Hollow silicone balls carry a camera gimbal under a drone. The lower neck of each ball is pulled through a metal eye, and under load it could fold inward and slip out. This part prevents that.

- Eye: 8.5 mm hole, filled by the ball's neck.
- Neck: 5.5 mm bore, 5 mm long, opening into a hollow about 12 mm wide.
- At the outer end the bore has a recess 8 mm across and 0.6 mm deep; nothing may stand out of it.
- Pull on the ball: 11 N in a hard landing, with constant vibration.
- Pushed in by hand after the ball is in its eye; it must stay in by itself.
- -10 to 50 °C.
- 3,200 a year.

A neck can fold only if its bore is empty, so a stiff core is enough. Acetal is rigid beside silicone, light, and turns cleanly from rod in one go, nose first.

The shank is 5.8 mm across in the 5.5 mm bore, so the silicone grips it and is pressed outward against the eye. It is 5 mm long, the same as the bore.

Behind it the nose widens to a 7 mm barb, whose square shoulder catches on the edge of the hollow. From there it tapers to 4.5 mm, a millimetre less than the bore, so that it finds its way in by hand. The whole nose is 1.4 mm long and stays clear in the hollow.

An 8 mm head, 0.6 mm thick, fills the recess flush and stops the plug from going in too far.

The model, in FreeCAD:

```python
"""Damper plug."""

import FreeCAD as App
import Part
from FreeCAD import Vector

SPIDER_T = 4
EYE_RECESS_H = 2.4
BALL_H = 12.4
BALL_FLANGE_H = 2
BALL_WALL = 2
BALL_BORE = 5.5
PLUG_D, PLUG_BARB, PLUG_HEAD, PLUG_HEAD_H, PLUG_NOSE = 5.8, 7, 8, 0.6, 1.4  # closes a ball's bore


def turned(*profile):
    """A solid of revolution about z, from (diameter, height) corners."""
    points = [Vector(d / 2, 0, z) for d, z in profile]
    face = Part.Face(Part.makePolygon(points + points[:1]))
    return face.revolve(Vector(0, 0, 0), Vector(0, 0, 1), 360)


NECK_END = BALL_H / 2 + SPIDER_T - EYE_RECESS_H
BALL_END, BALL_ROOF = NECK_END + BALL_FLANGE_H, BALL_H / 2 - BALL_WALL
PLUG_PROFILE = [(PLUG_HEAD, -BALL_END), (PLUG_HEAD, PLUG_HEAD_H - BALL_END), (PLUG_D, PLUG_HEAD_H - BALL_END), (PLUG_D, -BALL_ROOF),
                (PLUG_BARB, -BALL_ROOF), (PLUG_BARB, 0.3 - BALL_ROOF), (BALL_BORE - 1, PLUG_NOSE - BALL_ROOF)]

result = turned((0, -BALL_END), *PLUG_PROFILE, (0, PLUG_NOSE - BALL_ROOF))
Part.show(result)
```
